- First gear of a twist drive, fixed to a servo's round horn.
- Datum: the horn's face, z = 0, on the servo's axis.
- Horn: 20 across, four M3 threads 2.5 deep on a 14 mm circle, a centring stub 7.2 across and 1 high. The horn's own M3 screw, with a 7 mm washer, goes in through the gear after fitting.
- Mate: herringbone pinion, 14 teeth, module 0.8 across the axis, 25° pressure angle, 25° helix, profile shift +0.25, centre 23.2 away. The pinion floats along its axis, and this gear must hold it in place.
- The mesh runs from z = 0 to 12; a larger wheel on the pinion turns from z = 13.4.
- Pocket round the gear: 38.4 across.
- Torque: 2 N m at stall. Greased, indoors.
- Yearly: 300.

Centre distance and pinion leave 44 teeth, with a shift of -0.25 to match. The tip circle comes to 36.2 mm, about 1 mm clear of the pocket all round.

The teeth are herringbone, so the two halves' thrusts cancel and the floating pinion stays centred. Each half is 6 mm wide and its teeth lean 2.8 mm over that width. That is more than the 2.5 mm tooth pitch, so the mesh hands over smoothly. At stall the teeth carry 2 / 0.0176 = 114 N.

Cutting such teeth in one piece is awkward, because a cutter needs room to run out in the middle. A printer doesn't, so the gear is printed in PETG with its axis upright and the horn's face on the bed.

A recess of 22 mm, 5.7 mm deep, sinks the screw heads clear of the wheel in front. The 6.3 mm web left lets M3 x 10 screws with washers reach right through the horn's threads. The 7.4 mm bore centres on the stub and passes the horn's own screw and washer.

The part in FreeCAD (millimetres):

```python
"""Drive gear. Its axis lies along x here: the horn's face, the brief's z = 0, is at x = -7.2, and the brief's z points to -x."""

import FreeCAD as App
import Part
from FreeCAD import Vector
from math import acos, cos, degrees, pi, radians, sin, tan

M3_CLEAR = 3.4
EAR_T = 2.5
HORN_TOP = 17
DISC_PCD = 14
DISC_PILOT = 7.2
DRIVE_TEETH = 44
FINE = 0.8
HELIX, THINNING, SHIFT = 25, 0.1, 0.25  # the shift thickens the pinion's roots: 28 MPa at the servo's stall, 9 at its rated torque
TOOTH_FORM = {FINE: (25, 0.9, 1.25)}  # pressure angle, addendum, dedendum
PAD_X = 7.3  # the twist servo's ears lie here
DRIVE_BACK, DRIVE_W, DRIVE_RECESS = PAD_X + EAR_T - HORN_TOP, 12, 5.7


def polar(r, angle):
    return Vector(r * cos(radians(angle)), r * sin(radians(angle)), 0)


def gear_outline(teeth, module, shift=0.0, thinning=THINNING):
    """Involute teeth with round roots, in the XY plane; one tooth points along x."""
    pitch, (pressure, addendum, dedendum) = module * teeth / 2, TOOTH_FORM[module]
    base, tip, root = pitch * cos(radians(pressure)), pitch + (addendum + shift) * module, pitch - (dedendum - shift) * module
    thickness, foot = module * (pi / 2 + 2 * shift * tan(radians(pressure))) - thinning, max(base, root + 0.3 * module)
    involute = lambda r: tan(acos(base / r)) - acos(base / r)
    half = lambda r: degrees(thickness / (2 * pitch) + involute(pitch) - involute(r))
    flank = (foot, (foot + tip) / 2, tip)
    edges = []
    for k in range(teeth):
        mid, step = k * 360 / teeth, 360 / teeth
        edges.append(Part.Arc(*[polar(r, mid - half(r)) for r in flank]).toShape())
        edges.append(Part.makeLine(polar(tip, mid - half(tip)), polar(tip, mid + half(tip))))
        edges.append(Part.Arc(*[polar(r, mid + half(r)) for r in flank[::-1]]).toShape())
        edges.append(Part.Arc(polar(foot, mid + half(foot)), polar(root, mid + step / 2), polar(foot, mid + step - half(foot))).toShape())
    return Part.Wire(edges)


def herringbone(teeth, hand, width):
    """Two opposed helical halves along x, which meet at the middle of the drive gear; hand is 1 on the pinion and -1 on its mate."""
    length = width / 2
    lead = pi * FINE * teeth / tan(radians(HELIX))
    pipe = Part.BRepOffsetAPI.MakePipeShell(Part.Wire([Part.makeLine(Vector(0, 0, 0), Vector(0, 0, length))]))
    pipe.setAuxiliarySpine(Part.makeHelix(lead, length, 1, 0, hand < 0), False, 0)
    pipe.add(gear_outline(teeth, FINE, hand * SHIFT))
    pipe.build()
    pipe.makeSolid()
    half = pipe.shape()
    gear = half.fuse(half.mirror(Vector(0, 0, 0), Vector(0, 0, 1)))
    # x, y and z of the outline become y, z and x
    gear.Placement = App.Placement(Vector(DRIVE_BACK - DRIVE_W / 2, 0, 0), App.Rotation(Vector(1, 1, 1), 120))
    return gear


X_AXIS = Vector(1, 0, 0)
DISC_HOLES = [polar(DISC_PCD / 2, 45 + 90 * k) for k in range(4)]

gear = herringbone(DRIVE_TEETH, -1, DRIVE_W)

# the teeth's ends are chamfered
root = FINE * (DRIVE_TEETH / 2 - 0.3)
for x, way in ((DRIVE_BACK, -1), (DRIVE_BACK - DRIVE_W, 1)):
    points = [Vector(x - way, root - 2, 0), Vector(x + way, root + 2, 0), Vector(x - way, root + 2, 0)][::way]
    ring = Part.Face(Part.makePolygon(points + points[:1])).revolve(Vector(0, 0, 0), X_AXIS, 360)
    ring.rotate(Vector(0, 0, 0), X_AXIS, 3)  # its seam lies between two teeth
    gear = gear.cut(ring)

front = Vector(DRIVE_BACK - DRIVE_W, 0, 0)
gear = gear.cut(Part.makeCylinder(11, DRIVE_RECESS, front, X_AXIS))
gear = gear.cut(Part.makeCylinder(DISC_PILOT / 2 + 0.1, DRIVE_W, front, X_AXIS))
for spot in DISC_HOLES:
    gear = gear.cut(Part.makeCylinder(M3_CLEAR / 2, DRIVE_W, front + Vector(0, spot.x, spot.y), X_AXIS))

result = gear
Part.show(result)
```
